A toy rolls on two rear wheels that share one free-turning axle. The wheels are mounted off their centres and must stay opposite each other, or the toy stalls.

Distances are from the toy's centreline:

- Bearing: a 2.4 mm hole through a pine block, with its faces at 10 mm each side. The axle is threaded through it by hand.
- Two plastic collars with 1.9 mm bores are then pushed on from the ends and grip beside the block.
- Wheels: blind D-shaped sockets, 1.92 mm across with a flat 0.6 mm from the axis and 4 mm deep with the funnel. Their floors lie at 34 mm each side. The flat of each socket faces its wheel's centre.
- Worst load: 20 N on one wheel at 34.4 mm.
- Dry rooms, sticky fingers. 30,000 a year.

Everything has to pass over the ends, so this is a straight rod with no shoulder: 2.0 mm hard-drawn C45 wire, cut to 68 mm, with 0.3 mm chamfers and nickel plating. It turns in the pine with 0.4 mm of play and is tight in collars and wheels.

A ground flat at each end, 4.5 mm long and 0.6 mm from the axis, fills the D of the socket. The two flats lie on opposite sides of the rod, so the wheels come out 180 degrees apart without any measuring by the child.

The leaning load decides the steel. It acts 24.4 mm outside the block, and 20 × 24.4 / 0.785 gives 620 MPa. Soft C45 yields near 400 MPa and falls short by some 220 MPa, so a hard push on one wheel would leave a soft rod bent. A 2.5 mm rod would bring it to about 320 MPa, but the bearing, sockets and collars are made for 2 mm. So the rod stays at 2.0 mm and is cut from hard-drawn C45 wire with a yield of at least 800 MPa. That is 1.3 times the stress. The order must state the yield, because "C45" alone can also bring soft wire.

CAD program (build123d, mm):

```python
"""Rear axle."""

from build123d import *

LEAD_IN = 0.3
ROD_D = 2.0  # hard-drawn C45 wire, yield at least 800 MPa; soft wire would bend
REAR_ROD_L = 68.0
FLAT_AT, FLAT_L = 0.6, 4.5  # a flat at each end of a rod drives its wheel and sets its phase
length = REAR_ROD_L
phases = (0, 180)

with BuildPart() as rod:
    Cylinder(ROD_D / 2, length)
    chamfer(rod.edges().filter_by(GeomType.CIRCLE), LEAD_IN)
    for side, phase in zip((1, -1), phases):
        with BuildSketch(Plane.XY.offset(side * length / 2)), PolarLocations(FLAT_AT, 1, phase):
            Rectangle(ROD_D, ROD_D, align=(Align.MIN, Align.CENTER))
        extrude(amount=-side * FLAT_L, mode=Mode.SUBTRACT)

result = rod.part
```
